- Six wires pass through a drilled hole in an aluminium block at the wrist of a powered hand: two AWG22 supply wires and four AWG30 signal wires. They shift a little in use and must not chafe.
- Datum: the block's underside, where it meets a steel flange.
- The hole is Ø8 and ends 4.7 mm above the datum. Its first 1.0 mm is widened to Ø9.
- The steel flange has a Ø20 opening, whose centre lies 8.4 mm from the hole's axis, so the steel covers part of that wider mouth. A spigot of the block stands 1 mm down into the opening, and the Ø9 cut runs through it too. The opening narrows to Ø15 at 5 mm below the datum, and the wires come up through it.
- The wires bend away at both ends.
- -10 to 45 °C; 300 a year.

A drilled edge would work through the insulation, so the hole gets a smooth plastic lining. Acetal is slippery, keeps its size and turns cleanly from bar, with no mould for 300 pieces.

The body is Ø8.08, a light press in the Ø8 hole. A flange of Ø8.8 and 0.8 mm thick lies in the widened mouth. The steel flange below overlaps it with 0.2 mm to spare, so the bush can't drop out even if the press fit relaxes.

The bore is Ø5.5, which passes all six wires loosely in their 4 mm sleeve and leaves about 1.3 mm of wall. Both mouths open to Ø6.5 over 0.8 mm, because that is where the wires bend and would rub first. The upper end is level with the block's surface, and its outer edge is chamfered to start it in the hole.

The bush doesn't guard the wires below its lower end. There the edge of the steel flange's Ø20 opening reaches up to 1.15 mm across the bore, and the edge where it has narrowed to Ø15 up to 3.65 mm, 5.2 mm under the bush. The spigot's drilled edge lies bare 1.2 mm under the bush, so bare wires that shift would chafe. The wiring's designer is therefore asked for a shrink sleeve round all six wires, 16 mm long and at most 4 mm outside. Measured along the wires, it reaches from 6 mm above the bush's lower end to 10 mm below it, past all three edges. The Ø20 edge leaves 5.5 - 1.15 = 4.35 mm of the bore open, so the sleeve passes: the wires make a bundle of about 3 mm, and a wall of 0.5 mm brings it to 4 mm. It is shrunk on before the hand is wired, which keeps the heat off the acetal. The model below holds only the bush.

The model, in FreeCAD:

```python
"""Wire bush. Lines the block's hole for the wrist's wires. The steel flange under the block traps the bush's flange. The block's underside lies at z = 1."""

import FreeCAD as App
import Part
from FreeCAD import Vector

PRESS = 0.02
PLAY = 0.1
BLOCK_Z = (1, 5.7, 14.3, 16)
WIRE_SEAT = 8
WIRE_BORE = 5.5  # passes the six wires in their sleeve, 4 mm outside
WIRE_RECESS, WIRE_RECESS_Z = 9, 2


def turned(*corners):
    """Half the section of a turned piece, as (diameter, z)."""
    points = [Vector(d / 2, 0, z) for d, z in corners]
    return Part.Face(Part.makePolygon(points + points[:1]))


d, flange, foot, top, mouth = WIRE_SEAT + 4 * PRESS, WIRE_RECESS - 2 * PLAY, BLOCK_Z[0] + 2 * PLAY, BLOCK_Z[1], WIRE_BORE + 1
bush = turned((mouth, foot), (flange, foot), (flange, WIRE_RECESS_Z), (d, WIRE_RECESS_Z), (d, top - 0.5), (d - 0.6, top), (mouth, top),
              (WIRE_BORE, top - 0.8), (WIRE_BORE, foot + 0.8)).revolve(Vector(0, 0, 0), Vector(0, 0, 1), 360)

result = bush
Part.show(result)
```
